The shaft joins a dry motor to a propeller in the water. Distances run forward from its rear end.

- 608 bearings, 8 mm bore, sit at 0 to 7 mm and 63 to 70 mm. Water, thrust and a spring push the shaft rearward with up to 146 N.
- The magnet rotor, 10 mm bore, is bonded on from 13 to 45 mm, from the rear.
- Two PTFE-lipped seals for 8 mm lie between 73.5 and 87.5 mm. The shaft is pushed through them from behind.
- The propeller fills 92 to 113 mm. A 2 mm cross pin at 95 mm drives it.
- An M5 nut, 12 mm long, holds it from 113 mm onward, and must not squeeze the plastic hub or load the pin.
- Torque is 0.4 N m at 4200 rpm, both ways, and 1.1 N m at the peak.
- Fresh water to 100 m. 30 a year.

One end of this shaft runs wet and the rest carries bearings and rotor, so I turn it from stainless 316 and grind the seats. The seal land is ground to 7.95 mm and hard chromed to 7.99 mm, because bare 316 is soft under a seal lip.

The order of diameters follows from assembly. The propeller seat is only 7 mm, so the edges of the pin hole pass the seal lips without touching them. A ramp then opens the lips onto the land.

An 11.5 mm collar stands between front bearing and rotor and stops both. The rotor's seat is 9.97 mm, and its rear end is the shoulder for the back bearing.

At the front the step from 7 mm to M5 gives the nut a metal face to tighten on, which keeps its force off hub and pin. The step stands at 113.3 mm, 0.3 mm in front of the hub's end, and so leaves room for a hub up to 0.3 mm too long. With step and hub both ending at 113 mm, a hub only 0.1 mm too long would be squeezed between nut and pin. Peak torque gives 16 x 1100 / (π x 7³) = 16 MPa in the propeller seat, before the pin hole raises it locally.

The model, in CadQuery:

```python
"""Thruster shaft. z runs forward along it, from -126 at its rear end; FORE points across it."""

import cadquery as cq

FORE = (-1, 0, 0)
JOURNAL_D, LAND_D = 8.005, 7.95  # 8 k5 in the bearings; the seal's land is 7.99 with its hard chrome
SHAFT_COLLAR_D = 11.5
ROTOR_SEAT_D = 10
SHAFT_TOP = -3
DRIVE_PIN_Z = -31
PROPELLER_SEAT_D, LAND_RAMP_Z, THREAD_RELIEF = 7, (-34.5, -37), (3.8, 1.6)
BEARING_W = 7
FRONT_BEARING_Z = -63
REAR_BEARING_Z = -126
STATOR_Z = (-113, -81)
SHIELD_Z = -119
PROPELLER_Z = (-34, -13)
HUB_PLAY = 0.3  # between the propeller's plastic hub and the nut

SHAFT_THREAD_Z, LAND_Z = PROPELLER_Z[1] + HUB_PLAY, FRONT_BEARING_Z + BEARING_W + 1  # the nut tightens on the shaft's shoulder, in front of the hub, so hub and pin take none of its force
LAND = [(PROPELLER_SEAT_D / 2, LAND_RAMP_Z[0]), (LAND_D / 2, LAND_RAMP_Z[1]), (LAND_D / 2, LAND_Z)]  # the pin's hole passes the seals' lips untouched, then a ramp opens them

r, collar, seat = JOURNAL_D / 2, SHAFT_COLLAR_D / 2, ROTOR_SEAT_D / 2 - 0.015
outline = [
    (0, SHAFT_TOP), (2, SHAFT_TOP), (2.5, SHAFT_TOP - 0.5),
    (2.5, SHAFT_THREAD_Z + THREAD_RELIEF[1]), (THREAD_RELIEF[0] / 2, SHAFT_THREAD_Z + THREAD_RELIEF[1]),
    (THREAD_RELIEF[0] / 2, SHAFT_THREAD_Z), (PROPELLER_SEAT_D / 2, SHAFT_THREAD_Z), *LAND, (r, LAND_Z),
    (r, FRONT_BEARING_Z), (collar, FRONT_BEARING_Z), (collar, STATOR_Z[1]), (seat, STATOR_Z[1]),
    (seat, SHIELD_Z + 0.5), (seat - 0.3, SHIELD_Z),
    (r, SHIELD_Z), (r, REAR_BEARING_Z + 0.5), (r - 0.5, REAR_BEARING_Z), (0, REAR_BEARING_Z),
]
shaft = cq.Workplane("XZ").polyline(outline).close().revolve(360, (0, 0), (0, 1))

pin_hole = (
    cq.Workplane(cq.Plane(origin=(0, 0, DRIVE_PIN_Z), xDir=(0, 1, 0), normal=FORE))
    .circle(2 / 2)
    .extrude(PROPELLER_SEAT_D, both=True)
)

result = shaft.cut(pin_hole)
```
